At the end of its closing stroke a gripper's piston needs a soft stop, in a greased 20 mm bore at 5 to 60 °C. The stop lies against a flat plug and may take 4 mm of the bore's length. Two return springs, 5.5 mm across, pass it to stand on the plug, 5.7 mm to either side of the bore's axis and 0.8 mm off it, away from the jaws. The piston rests on it with 156 N; when the gripper closes on nothing, about 0.25 kg arrives at an estimated 1.6 m/s, and the stop may give 1.8 mm at most. It must stay in place without fasteners. 4,000 a year.

The blow brings ½ × 0.25 × 1.6² = 0.32 J, which has to go within 1.8 mm. A 4 mm pad of nitrile, 70 Shore A, suits grease and temperature. I estimate that it gives 0.6 mm at rest under pressure and 1.3 mm under the blow, to be tested, cold as well.

Rubber hardly changes volume, so a full disc in the bore would have nowhere to go and would act almost solid. The pad is therefore a rectangle of 16 x 14.3 mm with R1.5 corners. The corners reach 10.1 mm from the axis and grip the 10 mm radius of the bore, while the sides stay free to bulge.

Two 5.8 mm eyes hold the springs' ends in place. They open to the pad's edge through 4.4 mm mouths, narrower than the springs. The outline is the same through the thickness, so a steel-rule die cuts it from sheet with cheap tooling.

The model, in OpenSCAD:

```openscad
// Buffer. Rubber pad that the piston's tail meets. The springs pass through its eyes and stand on the plug; +x looks at the jaws.

$fn = 96;

BUFFER_L = 16;  // its corners grip the bore, and its sides are free to bulge
BUFFER_W = 14.3;
BUFFER_T = 4;
BUFFER_R = 1.5;
BUFFER_MOUTH = 4.4;  // of the two eyes that hold the springs' ends
SPRING_Y = 5.7;
SPRING_RISE = 0.8;  // off the bore's axis, away from the jaws
POCKET_D = 5.8;

module rounded_rectangle(w, l, r) {
    offset(r = r)
        square([w - 2 * r, l - 2 * r], center = true);
}

module eye() {
    translate([-SPRING_RISE, SPRING_Y])
        circle(d = POCKET_D);
    translate([-SPRING_RISE, BUFFER_L / 2])
        square([BUFFER_MOUTH, BUFFER_L - 2 * SPRING_Y], center = true);
}

module buffer() {
    linear_extrude(height = BUFFER_T)
        difference() {
            rounded_rectangle(BUFFER_W, BUFFER_L, BUFFER_R);
            eye();
            mirror([0, 1]) eye();
        }
}

buffer();
```
